A tracked mower's two body sides need a tie between engine and fuel tank, one per machine. Heights are above ground, x runs rearward, all in mm.
- The inner faces of the sides are 853.9 apart. Each side has a window with its corners, as (x, height), at (386, 465), (386, 425), (622, 348), (640, 363) and (542, 465).
- Its rear face is at x 615.7. There it carries the front edge of a 3 mm shelf, top at 378, with the tank below.
- Against the same face stands a corner plate at each end, reaching 100 inward with its top at 400. Each can bring in 240 N m from its track, bending the tie in the upright plane.
- The engine comes back as far as x 546.
- The body is welded, then powder coated and baked.
- Stock sizes are preferred, at 300 a year.

The load is bending in the upright plane, so depth matters more than width. I take box tube of 25.4 × 50.8 mm with a 2 mm wall and stand it on edge. Its section modulus is about 3,560 mm³, so 240 N m gives 67 MPa, under a third of S235's yield. Laid flat, the same tube would be only a third as stiff.

At 25.4 mm wide it leaves 44 mm to the engine. Centred at 379 mm, it gives the shelf a flat face near mid-height, well away from the rounded corners.

The piece is a square saw cut at 853.9 mm and one drilled hole. That 3 mm hole is in the underside, because end welds all round close the tube and the air inside must escape when it is heated. Below, it also lets no rain in.

Those welds need metal behind the whole end, and as the sides are drawn they can't be made. The windows run back to x 640, so only about a third of each end's outline meets metal, and rain can run in through the rest. So I ask the designer of the sides to end both windows in an upright edge at x 580, before any tube is welded in; that leaves 10 mm of plate ahead of the tube and solid plate behind its whole end.

The model, in FreeCAD:

```python
"""Middle cross tube, drawn about its own middle: x to the rear, y up, z along its length."""

import FreeCAD as App
import Part
from FreeCAD import Vector

T_BODY = 3.04
HALF = 430
INSIDE = HALF - T_BODY  # inner face of a side plate
TUBE_WALL = 2
CROSS_W = 25.4
MID_CROSS_H = 50.8
VENT_HOLE = 3
w = CROSS_W
h = MID_CROSS_H
wall = TUBE_WALL
length = 2 * INSIDE
vented = True


def rounded_bar(width, height, radius):
    """A bar along z, centred on the origin, with its four long edges rounded."""
    bar = Part.makeBox(width, height, length, Vector(-width / 2, -height / 2, -length / 2))
    long_edges = [e for e in bar.Edges if e.BoundBox.ZLength > length / 2]
    return bar.makeFillet(radius, long_edges)


tube = rounded_bar(w, h, 1.5 * wall).cut(rounded_bar(w - 2 * wall, h - 2 * wall, 0.5 * wall))
if vented:
    tube = tube.cut(Part.makeCylinder(VENT_HOLE / 2, 2 * wall, Vector(0, -h / 2, 0), Vector(0, 1, 0)))

result = tube
Part.show(result)
```
